The rod eye of a lift cylinder sits on a pin between two plates and must stay in the middle. Something has to fill the gap on each side of it, which makes two per machine and 120 a year.

From the centre plane, each plate's inner face is at 31.75 mm and each face of the eye's bearing at 15.5 mm. The pin is 24.95 mm in diameter. The eye swings a little on the pin as the arm goes up and down, and it must not be clamped. The cylinder's pull goes through eye and pin, so this piece only takes light side thrust. It is fitted from behind by hand before the pin goes in. Indoor use with some damp.

The gap on each side is 16.25 mm, and the eye has to keep its freedom. I make the spacer 15.75 mm long, which leaves 0.5 mm of play per side.

Drawn S235 tube of 31.75 mm outside and 25.4 mm inside diameter needs only facing to length and chamfering. Its bore passes over the pin with 0.45 mm of clearance, so it needs no machining, and the 3.2 mm wall is ample for side thrust.

Zinc plating keeps rust away. The ends are chamfered by 0.4 mm, so the pin finds its way through when it is pushed in from the side.

The part in CadQuery (millimetres):

```python
"""Tail spacer."""

import cadquery as cq

LINK_TUBE = 63.5
LIFT_EYE = (25, 60, 31, 94, 33.5, 24)

TAIL_SPACER = (31.75, 25.4, (LINK_TUBE - LIFT_EYE[2]) / 2 - 0.5)
outside, bore, length = TAIL_SPACER
lead = 0.4

result = (
    cq.Workplane("XY")
    .circle(outside / 2)
    .circle(bore / 2)
    .extrude(length)
    .edges("%CIRCLE")
    .chamfer(lead)
)
```
